The camera of a small outdoor robot looks through a round port in the front panel. A part is needed that holds a protective glass in that port and keeps rain out.

Positions are depths from the panel's inner face, inward positive, on the port's axis.

- Panel: 2 mm aluminium sheet, port 25 mm in diameter, no other holes near it.
- Glass: a disc 20 mm across and 2 mm thick. It should lie deeper than the panel's outer face, because the nose gets scraped along walls.
- Camera: its lens barrel is 18 mm across and its front stands at depth 4. It must not touch the glass or this part.
- No load besides the glass's own 1.6 g and shocks from drops.

One per robot makes 100 a year.

Everything here is round and small, so the bezel is turned from 6061-T6 bar in 6 mm of length.

A 24.5 mm nose, 1 mm long, enters the 25 mm port and centres the part. Behind it a 30 mm flange is bonded to the panel's inner face on a ring 2.5 mm wide. Bonding seals the joint and needs no screw holes in the panel.

From the back, a 21 mm bore receives the 20 mm glass against a ledge at depth 1, where it is glued. The glass rests on 1.5 mm of the ledge all round, and a 17 mm opening remains. The glass then lies 3 mm behind the panel's outer face, out of reach of a flat wall.

The same 21 mm bore runs on to depth 5. The lens barrel enters it by 1 mm, with 1.5 mm to spare all round and 1 mm to the glass.

CAD program (OpenSCAD, mm):

```openscad
// Camera bezel.

$fn = 96;

LEAD_IN = 0.5;
BEZEL_D = 24.5;
BEZEL_BORE = 17;
BEZEL_NOSE = 1;
BEZEL_FLANGE = 30;
BEZEL_L = 5;
GLASS_D = 20;
GLASS_AT = 1;

// Half the section of the bezel, from the bore at the nose outwards.
module section() {
    nose = BEZEL_D / 2;
    flange = BEZEL_FLANGE / 2;
    bore = BEZEL_BORE / 2;
    pocket = (GLASS_D + 1) / 2;

    polygon([
        [bore, -BEZEL_NOSE],
        [nose - LEAD_IN, -BEZEL_NOSE],
        [nose, -BEZEL_NOSE + LEAD_IN],
        [nose, 0],
        [flange, 0],
        [flange, BEZEL_L - LEAD_IN],
        [flange - LEAD_IN, BEZEL_L],
        [pocket + LEAD_IN, BEZEL_L],
        [pocket, BEZEL_L - LEAD_IN],
        [pocket, GLASS_AT],
        [bore, GLASS_AT]
    ]);
}

rotate_extrude() section();
```
